Behind the pressing bar of a bag sealer, a 0.13 mm non-stick cloth comes up from the bar's lower edge to a height of 21 mm and has to be gripped along its length. Two M4 screws cross the bar 80 mm each side of the middle, at height 26.5, with flange nuts on this side; loosening them must let the cloth slide out downwards.

Steel arms are welded to the same face, their inner sides 151.5 mm from the middle, and the weld beads need room. A cover overhangs the bar's top at height 36, and the bar sinks up to 4 mm into a soft pad. The jaw is warm in use and wiped often. One per machine, 2,000 a year.

The nuts alone would pinch the cloth at two points, or miss it, since it ends below them. A flat strip spreads their force along the bar.

It is 292 mm long, which leaves 5.5 mm at each end for the arms' welds. In height it runs from 8 to 33 mm. The lower 13 mm laps over the cloth. The upper edge stands 6.5 mm above the screws. As the nuts are tightened, the strip rocks on the cloth's top edge, 5.5 mm below the screws, until its own upper edge bears on the bare bar. The cloth is therefore gripped along its top edge, hardest near the nuts, with 6.5/12 or about 54% of their force. Further down the strip stands slightly off the cloth, by 0.13 x 25/12 - 0.13 = 0.14 mm at its lower edge.

At 8 mm the lower edge stays clear of the pad when the bar is fully sunk.

The material is 430 stainless, 1.21 mm, which stands wiping without a coating. The strip is laser cut and needs no bend. The 4.5 mm holes give the M4 screws some play, and the corners are rounded to 2 mm for the hand that changes the cloth.

The part in OpenSCAD (millimetres):

```openscad
// Rear strip.

$fn = 96;

COVER_T = 1.21;
COVER_BOTTOM = 8;
CLAMP_SCREW_X = [-80, 80];
CLAMP_SCREW_Z = 26.5;
STRIP_LENGTH = 292;  // rear clamp strip, clear of the arms' welds
STRIP_TOP = 33;
M4_CLEAR = 4.5;
CORNER_R = 2;

module clamp_holes() {
    for (x = CLAMP_SCREW_X)
        translate([x, CLAMP_SCREW_Z])
            circle(d = M4_CLEAR);
}

module rear() {
    rotate([90, 0, 0])
        linear_extrude(COVER_T)
            difference() {
                translate([0, (COVER_BOTTOM + STRIP_TOP) / 2])
                    offset(r = CORNER_R)
                        offset(delta = -CORNER_R)
                            square([STRIP_LENGTH, STRIP_TOP - COVER_BOTTOM], center = true);
                clamp_holes();
            }
}

rear();
```
